A robot's gripper needs a housing between its mounting base and its palm plate. It comes off the base often, and must return to the same place.

From the base's front face, forward; y across the long side:

- Base: 124 × 72 mm, corners 12, with a 20.02 mm bore in the middle. M4 screws come from behind at y ±55, z ±22. Four M6 screw heads, 10 wide and 6 high, stand on a 50 circle at 45°. A 6 mm dowel stands 3 high at y = 25.
- An electrical plug, 13 mm thick, passes the middle; its 16 mm head rests 3 mm in front of the base.
- Palm plate at 46, held by M4 at the same four places. From it a motor hangs 26 back, 36 square, with a 24 mm drum out to y = 44.
- Worst moment at the base: 18 N m.
- 100 a year, flush with the base outside.

Return to the same place calls for a centre and a stop against turning. A 19.98 mm boss, 4 mm long, enters the base's bore, and a slot in the floor, 6.02 mm wide, fits over the dowel. The screws then only clamp.

A round hole would also fix the distance from the boss, which the boss has already settled. The two fits would leave 0.02 + 0.01 = 0.03 mm either way for every error in the 25 mm, and a housing beyond that would jam or not go on. So the slot runs along y, toward the boss, and is 8 mm long: it gives the dowel 1 mm either way, and only stops the turning.

The housing is pocketed from a 6061 block, then turned over for the boss. Walls and floor are 3 mm. Across the short side 18 N m gives them less than 1 MPa, so thinner walls would carry it too; 3 mm keeps them firm under the cutter and gives the plug's head its seat at the right depth.

In each corner a post stays solid, with M4 threads 9 mm deep in both ends for base and palm plate. With 44 mm between them, a screw sees about 205 N. Between the posts the pocket widens to the outer wall, and it takes the motor with its drum.

Four 11 mm holes in the floor let the M6 heads through, so the floor can lie flat on the base.

The part in CadQuery (millimetres):

```python
"""Gripper body. x points forward, and the base's front face lies at x = 6; y runs across the long side."""

import cadquery as cq

grip_w = 124
grip_h = 72
grip_r = 12
grip_base = 6
grip_floor = 9
grip_body = 52
fit = 0.02
tool_pcd = 50
tool_dowel_d = 6
pitch = {2: 0.4, 2.5: 0.45, 3: 0.5, 4: 0.7, 5: 0.8, 6: 1, 8: 1.25}
counterbore = {2.5: 5, 3: 6.2, 4: 7.5, 5: 9.5, 6: 11}


def across(x):
    """A workplane at x, with y and z as its coordinates."""
    return cq.Workplane("YZ", origin=(x, 0, 0))


def tapped(x, way, points, m, depth):
    """Blind threads, drilled three pitches deeper."""
    thread = across(x).pushPoints(points).circle(m / 2).extrude(way * depth)
    drill = across(x).pushPoints(points).circle(round(m - pitch[m], 1) / 2).extrude(way * (depth + 3 * pitch[m]))
    return thread.union(drill)


tool_socket_d = 13
grip_posts = [(y, z) for y in (-55, 55) for z in (-22, 22)]
plug_boss = 20
slot_w, slot_l = tool_dowel_d + fit, 8  # the slot over the dowel

y, z = grip_w / 2 - 3, grip_h / 2 - 3
depth = grip_body - grip_floor
pocket = (
    across(grip_floor).rect(2 * (y - 9), 2 * z).extrude(depth)
    .edges("|X").fillet(8)
    .union(across(grip_floor).rect(2 * y, 2 * 16).extrude(depth).edges("|X").fillet(6.5))
    .edges("|X")
    .filter(lambda e: abs(abs(e.Center().y) - (y - 9)) < 0.01 and abs(abs(e.Center().z) - 16) < 0.01)
    .fillet(2)
)

body = (
    across(grip_base).rect(grip_w, grip_h).extrude(grip_body - grip_base)
    .edges("|X").fillet(grip_r)
    .cut(pocket)
    .union(across(2).circle((plug_boss - fit) / 2).extrude(grip_base - 2))
    .cut(across(0).circle((tool_socket_d + fit) / 2).extrude(grip_floor))
)

# for the heads of the base's screws
body = body.cut(
    across(grip_base).polarArray(tool_pcd / 2, 45, 360, 4)
    .circle(counterbore[6] / 2).extrude(grip_floor - grip_base)
)

# points at the boss, so it only stops the turning
body = body.cut(
    across(grip_base).center(tool_pcd / 2, 0).slot2D(slot_l, slot_w).extrude(grip_floor - grip_base)
)

for x, way in ((grip_body, -1), (grip_base, 1)):
    body = body.cut(tapped(x, way, grip_posts, 4, 9))

result = body
```
